The robot needs a lid over the left front quarter of its body, to keep fingers and dust off boards and motors and to carry the main switch. Datum: robot centre, −y forward, +x left.

It rests at z 63 on the bumper, the chassis wall at x 150, a side block (x 150 to 195, y −53 to 0) and a post's shoulder. The bumper's front is at y −156, stepping out to −166 between x 117 and 126, and runs on to x 195. M3 screws enter it at x 91.5, 111.5 and 131.5, y −143.5.

The wheel rises through this level from x 159, between y −149.3 and −56.7. The fork's recess is a circle of radius 75 about (0, −147.5). A 4.5 mm post passes at (28, −30). Battery plugs need x under 33, y above −24 left open.

The snap-in rocker needs a 19.2 x 12.9 mm cut-out at (59.5, −19). Neighbouring covers meet at x = 0 and y = 0. Ten a year.

Everything under this lid ends at one height, so it can be a flat sheet: 3 mm acrylic, laser cut, with no forming.

The outline follows the body below. It steps out with the bumper, leaves the wheel's pocket open from x 150, and is cut back round the fork's recess. Edges on the centre lines stop 0.15 mm short, so neighbouring covers don't bind. Most outer corners are rounded. The wheel pocket's two inside corners, at (150, −155) and (150, −53), have a 2 mm radius, because acrylic cracks from a sharp inside corner, first where the 11 mm strip in front of the wheel begins. The radius ends at x 152, 7 mm short of the wheel. The switch cut-out's four corners would crack too if they were sharp, since every press loads them. The switch's body fills the cut-out to 0.1 mm a side, which leaves no room for a radius, so each corner has a 1 mm hole centred on it; the switch's 21 x 15 mm rim covers them.

Three 3.4 mm holes take the screws into the bumper. The post passes through a 5.1 mm hole, 0.3 mm clear all round, so a push on the post doesn't load the acrylic. The post's shoulder still carries the inner corner when someone presses the switch, 33 mm away. The closed hole has a price: whatever sits on the post comes off before this cover does.

CAD program (FreeCAD, mm):

```python
"""Front cover left. x and y are the robot's; z = 0 is the underside, which lies at z 63 on the robot, 63 mm above the ground."""

import math

import FreeCAD as App
import Part
from FreeCAD import Vector

M3_CLEAR = 3.4
COVER_T = 3
FRAME_X = 150
BODY_X = 195
POCKET_Y, BLOCK_Y, BLOCK_R = 155, 53, 3
POCKET_R = 2  # inside corners of the wheel's pocket: acrylic cracks from sharp ones
FACE_Y = 156
GUARD_Y = 166
GUARD_R = 10
STEP_X, STEP_R = (117, 126), 10
SEAM = 0.15
RECESS_Y = -147.5
RECESS_R = 75
FRONT_SCREWS = [(x, -143.5) for x in (91.5, 111.5, 131.5)]
HATCH_Y = 71
OPENING = [(0, -24), (33, -24), (35, 0), (30, 29), (15.5, 36), (15.5, HATCH_Y)]
SWITCH_AT, SWITCH_CUT = (59.5, -19), (19.2, 12.9)  # cut-out of a KCD1 rocker
CORNER_HOLE = 1  # on each corner of the cut-out, where the switch leaves no room for a radius
LIDAR_Y = -2
POST_HOLE = 5.1
LIDAR_HOLES = [(28, -28), (20, 42), (-28, -28), (-20, 42)]
POSTS = [(x, y + LIDAR_Y) for x, y in LIDAR_HOLES]


def round_off(plate, points, radius):
    """Rounds the upright edges of a plate that stand at these points."""
    middles = [Vector(x, y, COVER_T / 2) for x, y in points]
    edges = [e for e in plate.Edges if any(e.CenterOfMass.distanceToPoint(m) < 0.01 for m in middles)]
    return plate.makeFillet(radius, edges)


def switch_cutout():
    """The switch's rectangle with a round relief on each corner."""
    r = CORNER_HOLE / 2
    d = r * math.sqrt(0.5)
    arcs = []
    for sx, sy in [(-1, -1), (1, -1), (1, 1), (-1, 1)]:
        x = SWITCH_AT[0] + sx * SWITCH_CUT[0] / 2
        y = SWITCH_AT[1] + sy * SWITCH_CUT[1] / 2
        along_x, along_y = Vector(x - sx * r, y, 0), Vector(x, y - sy * r, 0)
        start, end = (along_y, along_x) if sx == sy else (along_x, along_y)
        arcs.append((start, Vector(x + sx * d, y + sy * d, 0), end))
    edges = []
    for arc, following in zip(arcs, arcs[1:] + arcs[:1]):
        edges.append(Part.Arc(*arc).toShape())
        edges.append(Part.LineSegment(arc[2], following[0]).toShape())
    return Part.Face(Part.Wire(edges)).extrude(Vector(0, 0, COVER_T))


switch = True

# the recess runs from the seam to the front face
recess_top = RECESS_Y + math.sqrt(RECESS_R**2 - SEAM**2)
recess_x = math.sqrt(RECESS_R**2 - (FACE_Y + RECESS_Y)**2)
corners = [(recess_x, -FACE_Y), (STEP_X[0], -FACE_Y), (STEP_X[1], -GUARD_Y), (BODY_X, -GUARD_Y), (BODY_X, -POCKET_Y), (FRAME_X, -POCKET_Y), (FRAME_X, -BLOCK_Y), (BODY_X, -BLOCK_Y),
           (BODY_X, -SEAM), (OPENING[2][0], -SEAM), OPENING[1], (SEAM, OPENING[0][1]), (SEAM, recess_top)]
points = [Vector(x, y, 0) for x, y in corners]
d = RECESS_R * math.sqrt(0.5)
recess = Part.Arc(points[-1], Vector(d, RECESS_Y + d, 0), points[0]).toShape()
plan = Part.Wire(Part.makePolygon(points).Edges + [recess])
cover = Part.Face(plan).extrude(Vector(0, 0, COVER_T))

cover = round_off(cover, corners[1:3], STEP_R)
cover = round_off(cover, corners[3:4], GUARD_R)
cover = round_off(cover, [corners[7], corners[0]], BLOCK_R)
cover = round_off(cover, corners[5:7], POCKET_R)
cover = round_off(cover, [OPENING[1]], 7)

cuts = [Part.makeCylinder(M3_CLEAR / 2, COVER_T, Vector(x, y, 0)) for x, y in FRONT_SCREWS]
cuts.append(Part.makeCylinder(POST_HOLE / 2, COVER_T, Vector(*POSTS[0], 0)))
if switch:
    cuts.append(switch_cutout())
cover = cover.cut(cuts)

result = cover
Part.show(result)
```
